Inside the plastic hub of a small fan, a cup holds the motor's ring magnet and closes its magnetic circuit. Heights count from the cup's open edge, which is level with the hub's rim.

- Hub: glued outside the cup. Its bore is 21.8 mm at the rim and 21.51 mm at 11.1 mm, then curves in to 19.5 mm at 15.1 mm, where ribs stop the cup. A central boss comes down to 13.6 mm; it is 5.9 mm across there and 5.95 mm at 15.1 mm.
- Magnet: rubber-bonded, four poles, 20.1 mm outside, 10 mm long, pressed in. Leave a 1 mm ledge below it for balancing putty.
- Flux: 9 µWb passes round the wall from each pole to the next.
- Fixed winding parts inside reach 12.4 mm; the rotor can move 0.5 mm toward them.
- It passes about 2 mNm to the hub at 13,000 rpm, and must run true.
- Indoor air, 0 to 60 °C.
- 500,000 a year.

The flux needs soft steel, and the shape suits deep drawing: DC01 sheet, 0.75 mm thick, then pierced and zinc plated against rust. Over the magnet's 10 mm the wall carries 9 µWb / (0.75 × 10 mm²) = 1.2 T, which low-carbon steel takes without saturating.

Outside, the cup is 21.5 mm across. The hub's bore closes to within 0.01 mm of that at 11.1 mm, so the cup centres itself there, while the wider gap at the rim holds the glue. Inside, 20 mm grips the magnet by 0.1 mm.

The shoulder has a 4 mm radius. A sharp corner would strike the hub, which is only 19.5 mm wide at the cup's top. Inside, the same curve begins at 11.1 mm and stops the magnet, which leaves a ledge of about 1 mm below it.

The height of 15.1 mm reaches the ribs and keeps the ceiling at 14.35 mm, clear of the winding even when the rotor is pushed in. The 6.4 mm hole passes the hub's boss with 0.22 mm a side at the cup's top. A 6 mm hole would leave only 0.025 mm, less than a pierced hole commonly strays from the cup's outside, and the boss could then push the cup off centre.

CAD program (CadQuery, mm):

```python
"""Rotor cup."""

import cadquery as cq

CUP_R, CUP_T, CUP_H, CUP_SHOULDER, CUP_HOLE = 10.75, 0.75, 15.1, 4, 6.4  # the wall carries the magnet's flux from pole to pole


def cup_form(inset):
    """The cup as a solid, its shoulder rounded to fit under the dome: its outside, or with one thickness of inset its inside."""
    return (
        cq.Workplane("XY")
        .circle(CUP_R - inset)
        .extrude(CUP_H - inset)
        .faces(">Z")
        .edges()
        .fillet(CUP_SHOULDER - inset)
    )


cup = (
    cup_form(0)
    .cut(cup_form(CUP_T))
    .cut(cq.Workplane("XY").circle(CUP_HOLE / 2).extrude(CUP_H))
)

result = cup
```
